An air piston's stem, 15.94 mm across with an end chamfer 0.5 mm wide and 1 mm long, lifts this cam to push six 14.288 mm balls outward and so clamp a tool to a robot; 1,000 are needed a year. Measured from the stem's end when unlocked, the ball centres are 18.5 mm up and the surrounding 56.2 mm bore has its floor 2.5 mm down. The balls start with centres 30.96 mm from the axis and must not fall inside, reach 34.75 mm at 15 mm of stroke, and may not pass 35.5 mm at the 18 mm stop. Thrust is up to 3.9 kN, each ball presses back with up to 2.7 kN, and if the air fails the loaded balls must not drive the cam back to release. It is fixed by a low-head M10 screw with a 20 mm washer, runs in grease, and is fitted from above between the balls.

At 2.7 kN a ball, contact pressure is near 5.5 GPa, so the cam is 440C, turned, vacuum hardened and ground. Even so, hardened bearing steel dents lastingly from about 4.2 GPa, by a ten-thousandth of the ball's diameter. Dents grow with the square of the load, so here they come to (5.5 / 4.2)^6 x 1.4 = 7 µm, which the 8° taper takes up with 0.05 mm more stroke. Whether they deepen with use needs a cycling test. All three tapers and the skirt are ground in one setting, so the six balls share the load.

Below a chamfered nose, a 22° taper moves the balls out quickly. A rounded crest follows, then a 5° reverse taper, then an 8° taper that wedges them: 3.9 / tan(8° + 5.7° of friction) = 16 kN outward in all. If air is lost, the cam slips back only to the neck between the last two tapers. Passing the crest would push the balls 0.13 mm outward against their load.

The 56.12 mm skirt slides in the bore and takes side load. The nose, 25 mm in radius, stays 5.1 mm under the ball centres when unlocked, which keeps the balls from falling in. A 2 mm deep socket centres the cam on the stem, a 35.5 mm counterbore sinks the screw, and two 4 mm holes vent the space below.

CAD program (FreeCAD, mm):

```python
"""Cam, with its underside at z = 0; the stem's end, from which the brief measures, seats at z = 2."""

import FreeCAD as App
import Part
from FreeCAD import Vector
from math import cos, radians, sin, tan

EDGE = 0.3
SMALL_R = 0.5
ROOT_R = 0.8
CAGE_BORE = 56.2
CAM_H, NOSE_R, NOSE_Z, CAM_CBORE, CAM_FLOOR, CAM_HOLE = 16, 25, 15.4, 35.5, 5, 10.5
CAM_D = CAGE_BORE - 0.08  # passes between the balls when they are held outward
FIRST_TAPER, REVERSE_TAPER, LOCK_TAPER = 22, 5, 8  # degrees to the axis
NOSE_CHAMFER, CREST_R, CREST_ROUND, REVERSE_L = 0.7, 27.3, 1, 2.2
SOCKET_D, SOCKET_DEPTH, VENT_D, VENT_PCD, VENT_ANGLE = 16, 2, 4, 27, 45
LIFT_R, LIFT_Z = NOSE_R + NOSE_CHAMFER, NOSE_Z - NOSE_CHAMFER
CREST_Z = LIFT_Z - (CREST_R - LIFT_R) / tan(radians(FIRST_TAPER))
NECK_R, NECK_Z = CREST_R - REVERSE_L * tan(radians(REVERSE_TAPER)), CREST_Z - REVERSE_L
SKIRT_Z = NECK_Z - (CAM_D / 2 - NECK_R) / tan(radians(LOCK_TAPER))


def polar(r, angle):
    return r * cos(radians(angle)), r * sin(radians(angle))


def circle_of(pcd, count, start=0):
    return [polar(pcd / 2, start + 360 * k / count) for k in range(count)]


VENTS = circle_of(VENT_PCD, 2, VENT_ANGLE)


def rounded_face(corners):
    """Face in the XZ plane from (x, z, corner radius); radius 0 leaves the corner sharp."""
    points = [Vector(x, 0, z) for x, z, r in corners]
    joints = []  # start, middle and end of each corner
    for i, p in enumerate(points):
        r = corners[i][2]
        if r == 0:
            joints.append((p, p, p))
            continue
        back = (points[i - 1] - p).normalize()
        ahead = (points[(i + 1) % len(points)] - p).normalize()
        half = back.getAngle(ahead) / 2
        setback = r / tan(half)
        inward = (back + ahead).normalize()
        joints.append((p + back * setback, p + inward * (r / sin(half) - r), p + ahead * setback))

    edges = []
    for i, (start, middle, end) in enumerate(joints):
        if corners[i][2] > 0:
            edges.append(Part.Arc(start, middle, end).toShape())
        edges.append(Part.LineSegment(end, joints[(i + 1) % len(joints)][0]).toShape())
    return Part.Face(Part.Wire(edges))


def cam_section():
    """From the crown down: first taper, crest, reverse taper that holds the tool without air, locking taper, guiding skirt."""
    return rounded_face([
        (0, SOCKET_DEPTH, 0),
        (SOCKET_D / 2, SOCKET_DEPTH, SMALL_R),
        (SOCKET_D / 2, 0, 0),
        (CAM_D / 2 - EDGE, 0, 0),
        (CAM_D / 2, EDGE, 0),
        (CAM_D / 2, SKIRT_Z, 0),
        (NECK_R, NECK_Z, 0),
        (CREST_R, CREST_Z, CREST_ROUND),
        (LIFT_R, LIFT_Z, CREST_ROUND),
        (NOSE_R, NOSE_Z, 0),
        (CAM_CBORE / 2, CAM_H, 0),
        (CAM_CBORE / 2, CAM_FLOOR, ROOT_R),
        (0, CAM_FLOOR, 0),
    ])


cam = cam_section().revolve(Vector(0, 0, 0), Vector(0, 0, 1), 360)
cam = cam.cut(Part.makeCylinder(CAM_HOLE / 2, CAM_H + 2, Vector(0, 0, -1)))
for x, y in VENTS:  # they vent the room under the cam, and take a pin spanner
    cam = cam.cut(Part.makeCylinder(VENT_D / 2, CAM_H + 2, Vector(x, y, -1)))

result = cam
Part.show(result)
```
